- Holds down one end of a toothed belt on a slide's carriage. The teeth lie in grooves and take up to 2.2 kN; this part must keep them from climbing out.
- It sits in a pocket 64 mm wide and 42.5 mm long, open at the carriage's end, with 3.5 mm radii in the two inner corners.
- Heights from the pocket's floor: a land 40 mm wide in the middle, up to 2.3 mm; the belt's back at 4.0 mm, give or take 0.2.
- The belt is 40 mm wide.
- Four M4 threads in the floor, on 52 x 30 mm, 9.5 mm deep.
- A tool plate passes 25 mm above the floor.
- Mustn't stand out past the carriage's end, where the stops strike.
- 1,200 a year, for indoor use.

If the screws alone set the pressure, a strong hand would crush the belt. So the clamp stands on the pocket's floor with two legs 11 mm wide, and its channel sets the squeeze. The channel is 41 wide and 3.72 deep, which presses the belt's back by 0.3 mm, more than the 0.2 mm by which the belt may be thin.

Above the belt 4.8 mm of metal spans the channel, in a total height of 8.5 mm. The M4 heads sink 4.3 mm into the legs and keep 4.2 mm beneath, so a 12 mm screw reaches 7.8 mm into its thread.

The body is 63 x 42, 0.5 mm smaller than the pocket at each side and at the inner end, and so flush with the carriage's end. Only the two inner corners are rounded, at R3, to fit the pocket. It is milled from 6061-T6, tumbled and anodised.

CAD program (CadQuery, mm):

```python
"""Belt clamp. Its legs stand on z = 0; the belt comes in from -y."""

import math
import cadquery as cq

CLEAR = {3: 3.4, 4: 4.5, 5: 5.5, 6: 6.6}
COUNTERBORE = {4: 7.5, 5: 9.5, 6: 11}
SHAFT_Z = 50
BELT_PITCH = 5
BELT_W = 40
BELT_BACK = 1.17
BELT_SQUEEZE = 0.3  # of its back under a clamp: more than the 0.2 that its thickness may stray
DRIVE_TEETH = 35
DRIVE_R = DRIVE_TEETH * BELT_PITCH / math.tau
CLAMP_W = 63
CLAMP_L = 42
CLAMP_R = 3
CLAMP_Z = (75, 83.5)
CLAMP_HOLES = (52, 30)
CLAMP_SINK = 4.3
BELT_Z = SHAFT_Z + DRIVE_R  # the upper run's pitch line
CLAMP_CHANNEL_W, CLAMP_CHANNEL_Z = BELT_W + 1, BELT_Z + BELT_BACK - BELT_SQUEEZE

height = CLAMP_Z[1] - CLAMP_Z[0]
channel = cq.Workplane("XY").box(
    CLAMP_CHANNEL_W, CLAMP_L, CLAMP_CHANNEL_Z - CLAMP_Z[0], centered=(True, True, False)
)
clamp = (
    cq.Workplane("XY")
    .box(CLAMP_W, CLAMP_L, height, centered=(True, True, False))
    .edges("|Z and >Y")
    .fillet(CLAMP_R)
    .cut(channel)
    .copyWorkplane(cq.Workplane("XY", origin=(0, 0, height)))
    .rarray(*CLAMP_HOLES, 2, 2)
    .cboreHole(CLEAR[4], COUNTERBORE[4], CLAMP_SINK)
)

result = clamp
```
